- Female half of a trunk joint between two segments of a walking robot; a turning shaft passes through it.
- Datum: the joint's centre; lengths in mm run back from it into the segment that holds this piece.
- Ball: acetal, 12.4 across, hollow. It swings 20 degrees each way, rolls 10, and must not come out when the robot hangs by one end (16 N).
- Bulkhead: bore 8.2 from 9.5 to 11.7, then a recess 11 across and 8.8 between flats, to 12.7. It closes in two halves.
- Shaft bush: 4.5 outside; its flange bears at 12.7, and its body reaches in 2.25.
- Coupling inside: greased, 4.6 across, up to 9.3.
- Sag stop: at 24 degrees the piece must meet an upright face on the segment ahead. This lies 6 ahead of the centre and 9 to 13 above it.
- Dry grit outside. 75 a year.

The ball has to go in once and stay. Acetal is springy enough to snap. The ball is acetal too, and the two would wear and squeak if they ran dry, so the ball is greased before it goes in. It moves slowly under a light load, and that grease serves without upkeep. The seat is 12.5 mm across and closes to 11.8 past its middle, a lip of 0.3 mm on each side of the ball. A chamfer leads the ball in under a vice. With 0.05 mm of play all round, seat and lip also keep the grease in and coarse grit out.

The piece is turned and bored from its mouth in one holding, so that seat, 5.2 mm chamber and bush seat share one axis. The outside is 15.5 mm, which leaves 1.5 mm of wall round the seat.

An 8 mm neck and a 10.6 mm flange sit in the bulkhead. Two milled flats, 8.6 mm apart, stop the piece from turning and keep its lug upright.

The lug is 4 mm wide and reaches 12.5 mm from the axis. Its face is a cone that lies flat on the stop at 24 degrees.

The model, in CadQuery:

```python
"""Joint socket. Its origin is the seat's centre, the mouth faces -z, the lug -x. The ball is pressed in over the lip's lead-in, in a vice."""

import math
import cadquery as cq

PITCH = 75
PITCH_STOP = 24
TONGUE_X = -31.5
FIT, LEAD_IN = 0.2, 0.5  # gap between collar and bulkhead, and the radial width of the ball's lead-in
BULKHEAD_IN = 24.8
BOSS_X = 28
END_CHAMFER = 0.3
SHAFT_BUSH = (3, 4.5, 3, 7.5, 0.75)  # bore, outside, length, flange, flange's thickness
JOINT_HALF, JOINT_END = PITCH / 2 - BOSS_X - FIT, PITCH / 2 - BULKHEAD_IN  # to the collar and to a bulkhead's inner face
SOCKET_D, RIM = 15.5, 3
LUG_R = 12.5
LUG_W = 4
LUG_BACK = 3.5
LUG_FILLET = 3.175
BALL_D = 12.4
BALL_PLAY = 0.1
STEM_D = 8
GRIP = 2.1
FLANGE_D = 10.6
FLANGE_T = 1
CHAMBER_D = 5.2
CHAMBER_END = 10
JOINT_FLATS = 8.6


def block(x0, x1, y0, y1, z0, z1):
    """A box between limits."""
    return cq.Workplane("XY", origin=(min(x0, x1), min(y0, y1), min(z0, z1))).box(abs(x1 - x0), abs(y1 - y0), abs(z1 - z0), centered=False)


def joint_foot(collar_d):
    """What ball and socket share, as (radius, length): collar, neck and flange for the bulkhead, the bush's seat and the coupling's chamber."""
    seat = SHAFT_BUSH[1] / 2
    return [(collar_d / 2, JOINT_HALF), (STEM_D / 2, JOINT_HALF), (STEM_D / 2, JOINT_END - FLANGE_T), (FLANGE_D / 2, JOINT_END - FLANGE_T), (FLANGE_D / 2, JOINT_END),
            (seat + END_CHAMFER, JOINT_END), (seat, JOINT_END - END_CHAMFER), (seat, CHAMBER_END), (CHAMBER_D / 2, CHAMBER_END)]


def on_circle(d, known):
    """The other coordinate of a point on a circle about the origin."""
    return math.sqrt(d * d / 4 - known * known)


def flats(z0, z1):
    """What the mill takes off either side of a flange."""
    return [block(-SOCKET_D, SOCKET_D, side * JOINT_FLATS / 2, side * SOCKET_D, z0, z1) for side in (-1, 1)]


def lug_face():
    """As (radius, length): the cone that lies flat on the tongue ahead at the end of the sag."""
    reach, stop = PITCH / 2 + TONGUE_X, math.radians(PITCH_STOP)
    return [((reach - RIM * math.cos(stop)) / math.sin(stop), -RIM), (LUG_R, LUG_R * math.tan(stop) - reach / math.cos(stop))]


seat = BALL_D + BALL_PLAY
throat, grip = (CHAMBER_D / 2, on_circle(seat, CHAMBER_D / 2)), (on_circle(seat, GRIP), -GRIP)
outline = (
    cq.Workplane("XY")
    .cylinder(2 * JOINT_END, SOCKET_D / 2)
    .union(block(-SOCKET_D, 0, -LUG_W / 2, LUG_W / 2, -JOINT_END, JOINT_END))
    .edges("|Z")
    .filter(lambda e: -LUG_R < e.Center().x < 0)
    .fillet(LUG_FILLET)
)
part = (
    cq.Workplane("XZ")
    .moveTo(*throat)
    .threePointArc((seat / 2, 0), grip)
    .polyline([(grip[0] + LEAD_IN, -RIM), *lug_face(), (LUG_R, LUG_BACK), (SOCKET_D / 2, LUG_BACK), *joint_foot(SOCKET_D)], includeCurrent=True)
    .close()
    .revolve(360, (0, 0), (0, 1))
    .intersect(outline)
)
for flat in flats(JOINT_END - FLANGE_T, JOINT_END):
    part = part.cut(flat)

result = part
```
